Two rope sheaves in the base of a workshop press each need a fixed axle, the same for both.

Take the sheave's mid-plane as datum. Its hub runs from -8 to 8 mm and has a 20.25 mm bore. It must turn freely and keep its place within 0.3 mm. The axle is carried by two steel flanges, 3.42 mm thick, with their outer faces at ±74.8 mm and 20.2 mm holes. At one of the two sheaves, 6.35 mm plates with the same holes lie against the insides of the flanges.

The rope turns through 90 degrees at the sheave. It pulls about 375 N in lifting, and an estimated 1,540 N at worst, with the winch forced. The axle is put in from the rear, with sheave and rope already in place, and must not work loose. Its ends may stand out by 2 mm. Floors are often wet. Quantity: 3,000 a year.

The axle has to slide through two holes and a sheave, then stay put. It is turned from C45 and blackened against the damp.

Most of it is a plain 20 mm, which passes the 20.2 mm holes easily. Only the last 10 mm at the rear is knurled, to 20.28 mm, and bites as the axle is driven home. A knurl at the front would have to be forced through the rear hole first. At 151.5 mm long, the axle stands out 1 mm at each end, so the end chamfers lie outside the flanges and the knurl grips the rear one's full thickness.

Two grooves, 15 mm in diameter and 1.55 mm wide, lie 8.95 mm either side of the middle. Clips in them leave the hub about 0.2 mm of play on each side. The grooves are the weakest sections. With the winch forced, the sheave's load is 1.41 x 1,540 = 2,180 N, and 1,090 N x 64.9 mm / 331 mm³ gives 213 MPa, which C45 can bear.

The part in CadQuery (millimetres):

```python
"""Base axle."""

import cadquery as cq

SIDES = (-1, 1)
MEDIUM = 6.35
LEG_GAP = 130
LEG_IN = LEG_GAP / 2
LEG_OUT = LEG_IN + MEDIUM
BASE_T = 3.42
AXLE_D = 20
SHEAVE_HUB = 16
CLIP_T = 1.5  # DIN 6799 size 15
CLIP_GROOVE_ROOT, CLIP_GROOVE_WIDTH = 15, CLIP_T + 0.05
CLIP_YS = [s * ((SHEAVE_HUB + CLIP_T) / 2 + 0.2) for s in SIDES]  # beside the base's sheaves
AXLE_HOLE, AXLE_KNURL = AXLE_D + 0.2, 10
AXLE_KNURL_D = AXLE_HOLE + 0.08

half = LEG_OUT + BASE_T + 1

bar = (
    cq.Workplane("XZ")
    .polyline([
        (0, -half),
        (AXLE_D / 2 - 1, -half),
        (AXLE_D / 2, 1 - half),
        (AXLE_D / 2, half - AXLE_KNURL),
        (AXLE_KNURL_D / 2, half - AXLE_KNURL + 0.5),
        (AXLE_KNURL_D / 2, half - 1),
        (AXLE_D / 2 - 1, half),
        (0, half),
    ])
    .close()
    .revolve(360, (0, 0, 0), (0, 1, 0))
)

grooves = (
    cq.Workplane("XZ")
    .pushPoints([((CLIP_GROOVE_ROOT + AXLE_D) / 4, z) for z in CLIP_YS])
    .rect((AXLE_D - CLIP_GROOVE_ROOT) / 2, CLIP_GROOVE_WIDTH)
    .revolve(360, (0, 0, 0), (0, 1, 0))
)

result = bar.cut(grooves)
```
